Two lamps on a server's backplane must be seen at the front of a drive tray, 159 mm away. This part carries their light along the tray's left rail. Depths y run from the tray's front, heights z from its underside, in mm.

- Lamp faces: y 159, z 10 and 19.5. Lamps and windows lie about 2 in from the rail's outer face.
- Front windows: 2.4 high, 2.0 wide, centred at z 5.95 and 11.15, running back to y 8.
- Rail: 3 thick, z 5.5 to 23; its lower edge starts at z 3.6 behind the windows and reaches 5.5 at y 16. A drive lies against its inner face. At least 1 mm of rail must remain behind the part, but may be pierced for fixing.
- Screw heads, 7.1 across, sit in the rail at y 25.8 and 127.4, z 10.35.
- The two signals must stay distinct.
- Hand assembly, so as few pieces as possible.
- Air to 60 °C.
- Quantity: 200,000 a year.

Clear polycarbonate, moulded in a polished cavity, guides the light by total internal reflection. Each bar is 1.6 mm thick and 2.1 mm wide. It ends at y 158, which leaves 1 mm to the lamp.

Behind the windows both bars rise at 45° to z 15.7 and 19.5, so the lower one passes above the screw heads. It starts to drop to its lamp only at the rear screw. Bends have a 6 mm centreline radius. A ray along the inside of a bend meets the outer wall at asin(4.95 / 7.05) = 45°, beyond the critical angle of 39°, and stays in.

Three cross-links make one piece of the two bars. They can leak some light between the signals, so there are no more than handling and fixing need. Two of them carry 1.5 mm pegs, which pass through the rail and are heat-staked to 2.8 mm cones flush with its outer face.

CAD program (CadQuery, mm):

```python
"""Light pipe. As staked; with blank_peg, as moulded, with straight pegs of that length.

x = 0 is the bars' outer face, 1.25 in from the rail's; LEFT and PIPE_X place these two faces from the drive's middle.
"""

import math

import cadquery as cq

LEFT = -54
RAIL_L = 158                  # 2.1 past the drive, 1.4 short of the backplane behind an SFF-8482 receptacle of standard height
PIPE_X = -52.75
PIPE_T = 1.6
PIPE_W = 2.1
PIPE_R = 6
NOSE_Y, NOSE_Z, RUN_Z, TAIL_Z = 0.1, (5.95, 11.15), (15.7, 19.5), 10
RISE_Y = 9.5                  # corner at which both bars, level from the front, turn up by 45 degrees
RISES = [[(NOSE_Y, low), (RISE_Y, low), (RISE_Y + high - low, high)] for low, high in zip(NOSE_Z, RUN_Z)]
PIPES = [[*RISES[0], (128, RUN_Z[0]), (RAIL_L - 5, TAIL_Z), (RAIL_L, TAIL_Z)], [*RISES[1], (RAIL_L, RUN_Z[1])]]
BRIDGE_Y, BRIDGE_W, BRIDGE_Z = 22, 2.6, sum(RUN_Z) / 2
TIE_Y, TAB_TOP = (52, 102), 21.5
PEG_D = 1.5
STAKE_D = 2.8


def band(points, radius, width):
    """A strip of even width along a line with round bends."""
    angles = [math.atan2(z1 - z0, y1 - y0) for (y0, z0), (y1, z1) in zip(points, points[1:])]
    # ends of the straight runs, each with the direction of its run
    stations = [(*points[0], angles[0])]
    for (y, z), a, b in zip(points[1:-1], angles, angles[1:]):
        t = radius * math.tan(abs(b - a) / 2)
        stations.append((y - t * math.cos(a), z - t * math.sin(a), a))
        stations.append((y + t * math.cos(b), z + t * math.sin(b), b))
    stations.append((*points[-1], angles[-1]))

    h = width / 2
    upper = [(y - h * math.sin(a), z + h * math.cos(a)) for y, z, a in stations]
    lower = [(y + h * math.sin(a), z - h * math.cos(a)) for y, z, a in reversed(stations)]

    strip = cq.Workplane("YZ").moveTo(*lower[-1])
    for side in (upper, lower):
        strip = strip.lineTo(*side[0]).lineTo(*side[1])
        for bend_end, run_end in zip(side[2::2], side[3::2]):
            strip = strip.tangentArcPoint(bend_end, relative=False).lineTo(*run_end)
    return strip.close()


blank_peg = 0

# The two bars, with their bridge and ties
pipe = cq.Workplane("YZ")
for path in PIPES:
    pipe = pipe.union(band(path, PIPE_R, PIPE_W).extrude(PIPE_T))
for y, top in ((BRIDGE_Y, RUN_Z[1]), *((y, TAB_TOP) for y in TIE_Y)):
    pipe = pipe.union(
        cq.Workplane("YZ")
        .center(y, (RUN_Z[0] + top) / 2)
        .rect(BRIDGE_W, top - RUN_Z[0])
        .extrude(PIPE_T)
    )

# Pegs, with their staked heads
pipe = pipe.union(
    cq.Workplane("YZ")
    .pushPoints([(y, BRIDGE_Z) for y in TIE_Y])
    .circle(PEG_D / 2)
    .extrude(-blank_peg or LEFT - PIPE_X)
)
if not blank_peg:
    for y in TIE_Y:
        head = cq.Solid.makeCone(
            STAKE_D / 2,
            PEG_D / 2,
            (STAKE_D - PEG_D) / 2,
            pnt=cq.Vector(LEFT - PIPE_X, y, BRIDGE_Z),
            dir=cq.Vector(1, 0, 0),
        )
        pipe = pipe.union(cq.Workplane(obj=head))

result = pipe
```
